We need 400 of these gears a year, to drive the hollow input shafts of robot joint reducers. The shaft's end is 80 mm across with a 58 mm bore, and has six M5 threads on a 69 mm circle. A cable tube stands still inside the bore. The mating pinion has module 1.5, 36 teeth and a 20° pressure angle; its axis is 81 mm away, and its teeth reach from 4 mm below the shaft's end face to 17 mm above it. The gear must turn at half the pinion's speed. Its room is 117 mm across, and reaches from 6 mm below the end face to 26 mm above. The peak torque is 21 N m at up to 1,180 rpm, in grease. The reducer behind it has a ratio of 59:1, and the robot's tool is 1.63 m from the joint.

Half speed on an 81 mm centre distance means 72 teeth and a 108 mm pitch circle. The 21 N m peak is then 390 N at the teeth. Over an 18 mm face that bends them with only about 34 MPa, so 42CrMo4 needs no case hardening for strength.

The gear is a plain ring, turned and then hobbed right through. A 3 mm deep recess, 80 mm wide, slips over the shaft's end and centres it, so the screws only clamp. Six 5.5 mm holes take them, and the heads lie on the flat face. The 58 mm bore continues the shaft's own, past the cable tube.

The face stays within the pinion's at both ends, so small height errors don't shorten the contact. The teeth are thinned by 0.1 mm. With a pinion cut the same way the play is 0.2 mm, which behind 59:1 is about 0.1 mm at the tool.

The part in CadQuery (millimetres):

```python
"""Centre gear. Its underside is at z = 0, so the shaft's end face comes at z = 3. GEAR_Z and INPUT_TOP are the heights of these two faces above the reducer's mounting face."""

import math
import cadquery as cq

CLEAR = {5: 5.5}  # ISO 273, medium
LEAD_IN = 0.5


def polar(r, angle):
    return r * math.cos(math.radians(angle)), r * math.sin(math.radians(angle))


def circle_of(pcd, count, start=0):
    return [polar(pcd / 2, start + 360 * k / count) for k in range(count)]


INPUT_D = 80
INPUT_BORE = 58
INPUT_TOP = 42
INPUT_SCREWS = circle_of(69, 6)
MODULE, GEAR_TEETH, BACKLASH = 1.5, 72, 0.1
GEAR_Z = 39
GEAR_FACE = 18


def seat(d, depth, lead=LEAD_IN):
    """A bore with a lead-in at its mouth."""
    return (
        cq.Workplane("XZ")
        .polyline([(0, 0), (d / 2 + lead, 0), (d / 2, lead), (d / 2, depth), (0, depth)])
        .close()
        .revolve(360, (0, 0), (0, 1))
    )


def gear_outline(module, teeth):
    """20 degree involute teeth, the first on +x."""
    pitch = module * teeth / 2
    base, root, tip = pitch * math.cos(math.radians(20)), pitch - 1.25 * module, pitch + module

    def involute(r):
        a = math.acos(base / r)
        return math.tan(a) - a

    def half(r):
        return math.degrees((math.pi * module / 2 - BACKLASH) / (2 * pitch) + involute(pitch) - involute(r))

    step = 360 / teeth
    outline = cq.Workplane("XY").moveTo(*polar(root, half(root) - step))
    for k in range(teeth):
        rising = [polar(r, k * step - half(r)) for r in (root, pitch, tip)]
        falling = [polar(r, k * step + half(r)) for r in (tip, pitch, root)]
        outline = (
            outline.lineTo(*rising[0])
            .threePointArc(*rising[1:])
            .lineTo(*falling[0])
            .threePointArc(*falling[1:])
        )
    return outline.close()


gear = (
    gear_outline(MODULE, GEAR_TEETH)
    .extrude(GEAR_FACE)
    .faces(">Z")
    .workplane(origin=(0, 0, 0))
    .hole(INPUT_BORE)
    .cut(seat(INPUT_D, INPUT_TOP - GEAR_Z))
    .faces(">Z")
    .workplane(origin=(0, 0, 0))
    .pushPoints(INPUT_SCREWS)
    .hole(CLEAR[5])
)

result = gear
```
